Seven of these short links go into every walking animal of a construction set, 210,000 a year, so each gram and second counts.
- It joins blocks and rods at up to three points in a row, 10 mm apart.
- Thickness 10 mm, since it fills one step of the building grid.
- Pegs enter from either face, and two may meet in one hole: 7.86 mm near the tip, 4.6 long, with a collar 8.45 across and 0.7 high.
- The same holes take a 7.6 mm pin whose barbs, 8.35 across, snap out within 0.8 mm of the far face.
- In a leg it carries about 15 N along its length between its outer holes.
- Children press it on and pull it off by hand.

Strength is no issue: 15 N on the two walls beside a hole, about 19 mm² in all after mouths and draft, is about 0.8 MPa. Pegs that sit in one face pull some 2.3 mm off the middle, and the bending brings this to about 2 MPa at that face, still little for ABS. What matters is a hole that grips pegs yet lets a pin snap through. Each is 7.8 on a 3.6 mm land in the middle and widens slightly toward a mouth of 8.6 x 0.8 at both faces. The mouth takes a collar or the barbs. A 7.86 peg stretches the eye by at most 0.06 / 7.8 = 0.8%, which ABS bears.

The link is 30 x 10 x 10, with its ends rounded about the outer holes. The corners between holes would be the thickest plastic, so triangular cores from both faces go in until a web of 1.2 remains. That saves material and shortens cooling. Everything opens along the holes, so a simple two-plate mould with many cavities will do.

The part in CadQuery (millimetres):

```python
"""Three-hole rod."""

from math import radians, tan
import cadquery as cq

PITCH = 10
BORE = 7.8  # every socket and rod hole: 8 nominal, less for a wall that fills
MOUTH, MOUTH_DEPTH, MOUTH_FLARE = 8.6, 0.8, 0.1  # takes a pin's collar, head or barb
LAND = 1.8  # the straight part of a hole
DRAFT, ROUND_DRAFT = 0.6, 1  # of flat and of round faces
SLOPE = tan(radians(ROUND_DRAFT))
ROD, ROD_WALL = 10, 1.25
ROD_CORE, ROD_CORE_APEX, ROD_WEB = 3, 1.6, 1.2  # the triangular cores between holes


def through_hole(length):
    """The room of a standard hole with a mouth at each end, centred on z = 0."""
    top = length / 2
    lead = top - LAND - MOUTH_DEPTH
    end = [
        (0, top),
        ((MOUTH + MOUTH_FLARE) / 2, top),
        (MOUTH / 2, top - MOUTH_DEPTH),
        (BORE / 2 + SLOPE * lead, top - MOUTH_DEPTH),
        (BORE / 2, LAND),
    ]
    return (
        cq.Workplane("XZ")
        .polyline(end + [(r, -z) for r, z in reversed(end)])
        .close()
        .revolve(360, (0, 0, 0), (0, 1, 0))
    )


def make_three_hole_rod():
    rod = (
        cq.Workplane("XY", origin=(0, 0, -ROD / 2))
        .slot2D(3 * PITCH, ROD)
        .extrude(ROD, taper=ROUND_DRAFT)
    )

    hole = through_hole(ROD)
    for x in (-PITCH, 0, PITCH):
        rod = rod.cut(hole.translate((x, 0, 0)))

    cores = (
        cq.Workplane("XY", origin=(0, 0, -ROD / 2))
        .polyline([
            (0, ROD_CORE_APEX),
            (ROD_CORE / 2, ROD / 2 - ROD_WALL),
            (-ROD_CORE / 2, ROD / 2 - ROD_WALL),
        ])
        .close()
        .extrude((ROD - ROD_WEB) / 2, taper=DRAFT)
        .mirror("XZ", union=True)
        .mirror("XY", union=True)
    )
    for x in (-PITCH / 2, PITCH / 2):
        rod = rod.cut(cores.translate((x, 0, 0)))
    return rod


result = make_three_hole_rod()
```
